Refractometer bench, 150 a year: holds the optics aligned at 30 to 55 °C; solvent may drip inside.

Datum: middle of lower front edge; x right, y rearward, z up. Beam at x 0, z 32.

- Posts, seated 18 below the beam: 18 across, spigot 8 x 6.5, M3 from below, y 95, 148, 178. Dowels 2.5, 6.8 behind centre (y 148: 45° rightward).
- Mirror mount: M3 from below (±8, 12.5); front adjusters at x/z -8.5/23.5, 8.5/40.5.
- Cell: M3 (±10, 55). Coil: M3 (0, 122).
- Rear: 5 mm LED.
- Left: diode, y 148; M2.5 at z 32 ±15.5.
- Right: heater 6 x 20, y 110; cut-out y/z 170/30, M3 at y ±12; capillaries 1.6, y/z 135/20, 83/44, 27/20, 27/44.
- Below: M4 (±20, 30), (±20, 150); drip channel (20, 55).
- Lid underside: z 56.
- Hood inside: x ±60, y -4 to 218.

The optics must keep their places and share one temperature, so I mill the bench as a single trough from aluminium 6061 and anodise it black against stray light.

It is 64 x 200 x 56 mm. A pocket 42 mm deep leaves 8 mm walls and a 14 mm floor, whose top is the posts' seat 18 mm below the beam. The floor takes the heater's 6.05 mm bore with 4 mm of metal above and below, and the sunk heads of the post screws.

The pocket's corners have 8.5 mm radii, so that a stout cutter reaches the bottom.

Two 5 mm holes in the front wall line up with the mirror's adjusters, which can then be turned with the lid on. A 14 mm window on the left lets the beam out to the diode. A 4.8 mm hole drains the floor into the channel.

Features on all six sides mean six set-ups, which I accept for holding everything in one piece.

CAD program (CadQuery, mm):

```python
"""RI bench."""

import math
import cadquery as cq

SIDES = (-1, 1)
PITCH = {2.5: 0.45, 3: 0.5, 4: 0.7, 5: 0.8, 6: 1}  # ISO metric coarse
CLEAR = {2.5: 2.9, 3: 3.4, 4: 4.5}
LEAD_IN, TIGHT = 0.4, 0.02  # a reamed hole for a pin or a ring that is pressed in is so much under size
POINT = math.tan(math.radians(20)) / 2  # height of a 140 degree drill point for each mm of diameter
DIODE_HOLES = [(s * 15.5, 0) for s in SIDES]
DIODE_WINDOW = 14
POST_SPIGOT = (8, 6.5)
POST_PIN = (2.5, 6.8)
BENCH = (64, 200, 56)
BENCH_WALL = 8
BENCH_FLOOR = 14
BEAM_Z = 32
BENCH_FEET = [(s * 20, y) for s in SIDES for y in (30, 150)]
BENCH_LID_SCREWS = [(s * 28, y) for s in SIDES for y in (6, BENCH[1] - 6)]
RI_CELL_Y = 55
RI_LENS = (0, 95)
RI_SPLITTER = (0, 148)
RI_SLIT = (0, 178)
RI_OPTICS = [(RI_LENS, 0, "Lens"), (RI_SPLITTER, -45, "Beam splitter"), (RI_SLIT, 0, "Slit")]
MIRROR_FEET = [(s * 8, 12.5) for s in SIDES]
MIRROR_SCREWS = [(s * 8.5, BEAM_Z + s * 8.5) for s in SIDES]
BENCH_DRAIN = (20, RI_CELL_Y)
RI_CLAMP = 10
SPOOL_Y, HEATER_Y, RI_CUTOUT = 122, 110, (170, 30)
RI_PASSES = [(135, 20), (83, 44), (27, 20), (27, 44)]  # capillaries: inlet, sample out, reference in and out


def drill(face, profile, points, into=-1):
    """Holes of a profile of (diameter, depth), which run from a workplane along its normal (1) or against it (-1)."""
    outline = [(0, 0), *((d / 2, into * depth) for d, depth in profile), (0, into * profile[-1][1])]
    tool = cq.Workplane("XZ").polyline(list(dict.fromkeys(outline))).close().revolve(360, (0, 0), (0, 1)).val()
    return face.pushPoints(points).eachpoint(lambda place: tool.moved(place), True)


def plain(d, depth, start=0):
    return [(d, start), (d, depth)]


def blind(d, depth, start=0):
    return [*plain(d, depth, start), (0, depth + d * POINT)]


def seat(d, depth):
    return [(d + 2 * LEAD_IN, 0), *plain(d, depth, LEAD_IN)]


def dowel_hole(d, depth):
    return [*seat(d, depth), (0, depth + d * POINT)]


def core(d, pitch):
    return round((d - pitch) * 20) / 20


def tapped(d, depth):
    return plain(d, depth) + blind(core(d, PITCH[d]), depth + 2 * PITCH[d], depth)


def sunk(d, head, depth):
    """Clearance for a socket screw, with its counterbore."""
    return plain(2 * d, head) + plain(CLEAR[d], depth, head)


def post_pins(optics):
    return [
        (x + POST_PIN[1] * math.cos(math.radians(angle + 90)), y + POST_PIN[1] * math.sin(math.radians(angle + 90)))
        for (x, y), angle, _ in optics
    ]


def post_holes(bench, floor, under, optics):
    """Seats of the optic posts, with their screws and dowels from below."""
    places = [place for place, _, _ in optics]
    top = cq.Workplane("XY", origin=(0, 0, floor))
    bottom = cq.Workplane("XY", origin=(0, 0, under))
    return (
        bench.cut(drill(top, seat(POST_SPIGOT[0], POST_SPIGOT[1] + 0.5), places))
        .cut(drill(bottom, sunk(3, 3.2, floor - under), places, 1))
        .cut(drill(bottom, seat(POST_PIN[0] - TIGHT, floor - under), post_pins(optics), 1))
    )


RI_DIODE_SCREWS = [(RI_SPLITTER[1] + v, BEAM_Z + u) for u, v in DIODE_HOLES]
CUTOUT_SCREWS = [(RI_CUTOUT[0] + s * 12, RI_CUTOUT[1]) for s in SIDES]


def make_ri_bench():
    width, length, height = BENCH
    top = cq.Workplane("XY", origin=(0, 0, height))
    bottom = cq.Workplane("XY")
    front = cq.Workplane("XZ")
    rear = cq.Workplane("XZ", origin=(0, length, 0))
    right = cq.Workplane("YZ", origin=(width / 2, 0, 0))
    left = cq.Workplane("YZ", origin=(-width / 2, 0, 0))

    bench = cq.Workplane("XY").box(width, length, height, centered=(True, False, False)).edges("|Z").fillet(2)
    cavity = (
        cq.Workplane("XY", origin=(0, BENCH_WALL, BENCH_FLOOR))
        .box(width - 2 * BENCH_WALL, length - 2 * BENCH_WALL, height, centered=(True, False, False))
        .edges("|Z")
        .fillet(8.5)
    )
    bench = bench.cut(cavity)
    bench = bench.cut(drill(top, tapped(3, 7), BENCH_LID_SCREWS))
    bench = bench.cut(drill(bottom, plain(3, BENCH_FLOOR), [(s * RI_CLAMP, RI_CELL_Y) for s in SIDES] + [(0, SPOOL_Y)], 1))
    bench = post_holes(bench, BENCH_FLOOR, 0, RI_OPTICS)
    bench = bench.cut(drill(bottom, sunk(3, 3.2, BENCH_FLOOR), MIRROR_FEET, 1))
    bench = bench.cut(drill(front, plain(5, BENCH_WALL), MIRROR_SCREWS))  # a key reaches the mirror's fine screws
    bench = bench.cut(drill(bottom, plain(4.8, BENCH_FLOOR), [BENCH_DRAIN], 1))
    bench = bench.cut(drill(bottom, tapped(4, 10), BENCH_FEET, 1))
    bench = bench.cut(drill(right, plain(3, BENCH_WALL), RI_PASSES))
    bench = bench.cut(drill(right, dowel_hole(6.05, 21), [(HEATER_Y, BENCH_FLOOR / 2)]))
    bench = bench.cut(drill(bottom, plain(3, BENCH_FLOOR / 2), [(width / 2 - 4, HEATER_Y)], 1))
    bench = bench.cut(drill(right, tapped(3, 5), CUTOUT_SCREWS))
    bench = bench.cut(drill(rear, plain(5.1, BENCH_WALL), [(RI_SLIT[0], BEAM_Z)], 1))
    bench = bench.cut(drill(left, plain(DIODE_WINDOW, BENCH_WALL), [(RI_SPLITTER[1], BEAM_Z)], 1))
    bench = bench.cut(drill(left, tapped(2.5, 5), RI_DIODE_SCREWS, 1))
    return bench


result = make_ri_bench()
```
